A 1,325 kg alternator hangs from a two-leg sling by two lugs on its barrel, one on each side. This is the lug.

- The barrel is mild steel, 628 mm in outside diameter, 8 mm thick. The lug stands across the shaft and is welded on.
- The eye's centre lies 356 mm from the shaft's axis, 43° above horizontal.
- Sling hooks need a clear hole of at least 40 mm.
- The legs spread up to 45° from vertical, so each pulls with 9.2 kN.
- The centre of mass isn't exactly below the lugs. The machine may hang tilted by 20°, which turns the pull that far out of the lug's plane.
- Behind the lug 100 mm are free, up to the terminal box.
- It stays on the machine, outdoors under a roof.

Yearly need: 1,000.

Two loads matter here: the straight pull on the eye and the sideways pull of a tilted machine. A 15 mm plate of S235, cut to outline, takes both and welds straight to the barrel.

The hole is 45 mm, in a corner rounded to 40 mm about the same centre, so 17.5 mm of steel stay round it. The straight pull gives 9.2 kN / (2 x 17.5 x 15 mm²) = 18 MPa.

Tilted by 20°, the hook pulls sideways with 3.1 kN, up to 65 mm above the barrel. That is about 205 N m. The plate widens toward the barrel and is nearly 200 mm wide there, so bending stays near 28 MPa.

The lower edge follows the barrel's curve over 44°, which gives about 240 mm of weld on each face. The toes end 3 mm blunt, because a feather edge would melt away. The model leaves the edges sharp, and they could cut a sling: those of the eye and of the free outline must be broken by 1 mm before the lug is welded on.

The model, in build123d:

```python
"""Lifting lug.

The shaft's axis is z, through the origin. The eye is drawn at 45° to x; the lug is welded on 2° lower, at 43° above horizontal.
"""

from math import sqrt
from build123d import *

BARREL_R = 314
EYE_T = 15
EYE_OFFSET = 252
EYE_R = 40
EYE_HOLE_D = 45
UP = (Align.CENTER, Align.CENTER, Align.MIN)
DOWN = (Align.CENTER, Align.CENTER, Align.MAX)


def chord(r, offset):
    """Half the chord of a circle at that offset from its centre."""
    return sqrt(r * r - offset * offset)


def section(points, plane=Plane.XZ):
    """A closed outline of (u, v) or (u, v, corner radius); on the usual plane it is a half section (r, z)."""
    with BuildSketch(plane) as s:
        with BuildLine():
            Polyline([p[:2] for p in points], close=True)
        make_face()
        for u, v, r in (p for p in points if len(p) == 3):
            fillet(s.vertices().sort_by_distance((u, v, 0))[0], r)
    return s.sketch


def drill(places, d, depth):
    """Holes into the piece that is being built, against each place's z."""
    with Locations(*places):
        Cylinder(d / 2, depth, align=DOWN, mode=Mode.SUBTRACT)


edge = EYE_OFFSET + EYE_R
toe = chord(BARREL_R, edge - 3)
with BuildPart() as p:
    extrude(section([(toe, toe), (edge, toe), (edge, edge, EYE_R), (toe, edge)], Plane.XY), EYE_T, dir=(0, 0, 1))
    Cylinder(BARREL_R, EYE_T, align=UP, mode=Mode.SUBTRACT)
    drill([(EYE_OFFSET, EYE_OFFSET, EYE_T)], EYE_HOLE_D, EYE_T)

result = p.part
```
